Micro servos in a robot hand are held by a lug at each end. This part supports the lug at the motor end above a 2 mm metal seat. Eleven are needed a year.

- The lug's underside lies 12 mm above the seat.
- An M2 screw, 6 mm long, comes down through the 2 mm lug into this part.
- The servo's case stands 2.5 mm from the screw's axis.
- Another part moves close behind the seat, so nothing may stand out there.
- The part must stay on the seat when the servo is changed.
- Load: the servo's stall torque of 0.24 N m, shared with the other lug 28 mm away. That is 8.6 N sideways at the lug.
- Dry indoor use.

A round pillar fits the narrow space: 4 mm across leaves 0.5 mm to the servo's case and 1 mm of wall round an M2 thread. It is turned from 5052-H32 bar, which is soft enough to peen.

The lower end has a 2.3 mm spigot that goes through the seat. It is riveted into a 3.5 mm countersink, so the back stays flush and the pillar stays put when the servo's screw is undone.

The pillar is 12 mm tall. The thread is 5 mm deep, against the 4 mm that the screw uses, and the tap drill goes to 6.5 mm.

At its foot, 8.6 N × 12 mm = 103 N mm. The full 4 mm section sees 16 MPa. Even the spigot alone, without help from the shoulder, would see 86 MPa, which is under half of the alloy's yield.

The part in CadQuery (millimetres):

```python
"""Servo spacer."""

import cadquery as cq

M2 = 2
M2_CORE = 1.6
LUG_TAP, LUG_CORE = 5, 6.5  # depth of thread and tap drill under a servo's lug
RIVET_D, RIVET_HEAD = 2.3, 3.5  # a spigot, peened flush into the seat's countersink
LUG_H = 11.5
SEAT_GAP = 0.5
SHEET = 2
SPACER_D = 4
SPACER_L = LUG_H + SEAT_GAP


def rivet():
    """A spigot through the sheet under z = 0, with its head in the far face."""
    r, head = RIVET_D / 2, RIVET_HEAD / 2
    return (
        cq.Workplane("XZ")
        .polyline([(0, 0), (0, -SHEET), (head, -SHEET), (r, head - r - SHEET), (r, 0)])
        .close()
        .revolve(360, (0, 0), (0, 1))
    )


# A pillar, riveted into its seat, and tapped for the screw of the lug at a servo's motor end
result = (
    cq.Workplane("XY")
    .circle(SPACER_D / 2)
    .extrude(SPACER_L)
    .union(rivet())
    .faces(">Z")
    .workplane(origin=(0, 0, SPACER_L))
    .hole(M2, LUG_TAP)
    .faces(">Z")
    .workplane(origin=(0, 0, SPACER_L))
    .hole(M2_CORE, LUG_CORE)
)
```
